The mast of a small unmanned helicopter turns at 1,400 rpm in a ball bearing near the top of the airframe. This part holds that bearing and ties two frame plates together. Datum: the mast's axis, with z = 0 at the bearing's top face.

- Bearing: 10 x 22 x 6 mm, inner ring 13.8 mm across. A collar on the 10 mm mast rests on the inner ring from above.
- Frame plates: 2 mm thick, inner faces 16 mm to each side of the axis. Each has two 3.4 mm holes, 15 mm ahead of and behind the axis, at z = -5.
- Load: up to 200 N sideways from rotor and gears, and 20 N downward at rest.
- Outdoors, with engine vibration.
- Ten a year.

The bearing must sit square between the plates and pass 200 N into them, so I mill one solid block from 6061-T6 plate, 40 x 32 x 10 mm. The 32 mm is the gap between the plates.

The seat is bored 22.02 mm wide and 6 mm deep from above. The 0.02 mm is for retaining compound, which stops the ring creeping under vibration. Below it a 19 mm hole leaves a ledge 4 mm thick: it carries the outer ring and stays clear of the 13.8 mm inner ring. The collar's downward load therefore ends on metal, not on the bond.

Each side has two M3 threads, 7 mm deep, at half the block's height. They end more than 4 mm from the bearing seat. The block runs 5 mm past their axes at each end.

The block is anodised against weather, with seat and threads masked so that they keep their size.

The model, in build123d:

```python
"""Top block. Here z = 0 is its underside, so the bearing's top face, the brief's datum, lies at z = 10."""

from build123d import *

PITCH = {2: 0.4, 2.5: 0.45, 3: 0.5, 4: 0.7, 5: 0.8, 6: 1.0, 8: 1.25}
BOND = 0.02
LEAD_IN = 0.3
UPPER_Y = 16
BLOCK_T = 10
TOP_BLOCK_SCREWS = (-15, 15)
Y = Vector(0, 1, 0)
Z = Vector(0, 0, 1)
DOWN = (Align.CENTER, Align.CENTER, Align.MAX)


def at(origin, z=Z, x=None):
    return Location(Plane(origin, x_dir=x, z_dir=z))


def outline(points):
    """A polygon; a third number rounds that corner."""
    with BuildSketch() as sketch:
        Polygon(*[p[:2] for p in points], align=None)
        for x, y, r in (p for p in points if len(p) == 3):
            fillet(sketch.vertices().sort_by_distance((x, y, 0))[0], r)
    return sketch.sketch


def oblong(x0, x1, y0, y1, r=0):
    return outline([(x, y, r) if r else (x, y) for x, y in ((x0, y0), (x1, y0), (x1, y1), (x0, y1))])


def bore(d, depth, *places):
    with Locations(*places):
        Cylinder(d / 2, depth, align=DOWN, mode=Mode.SUBTRACT)


def fit_bore(d, depth, *places):
    """A reamed or bored hole with a lead-in."""
    bore(d, depth, *places)
    with Locations(*places):
        Cone(d / 2, d / 2 + LEAD_IN, LEAD_IN, align=DOWN, mode=Mode.SUBTRACT)


def tap(d, depth, *places):
    """A blind metric thread, drilled three pitches deeper."""
    bore(d, depth, *places)
    bore(d - PITCH[d], depth + 3 * PITCH[d], *places)


def both_sides(xs, half, z):
    return [at((x, s * half, z), s * Y) for x in xs for s in (-1, 1)]


with BuildPart() as part:
    extrude(oblong(-20, 20, -UPPER_Y, UPPER_Y, 1), BLOCK_T)
    fit_bore(22 + BOND, 6, Pos(Z=BLOCK_T))  # seat of a 6900 bearing
    bore(19, BLOCK_T, Pos(Z=BLOCK_T))
    tap(3, 7, *both_sides(TOP_BLOCK_SCREWS, UPPER_Y, BLOCK_T / 2))

result = part.part
```
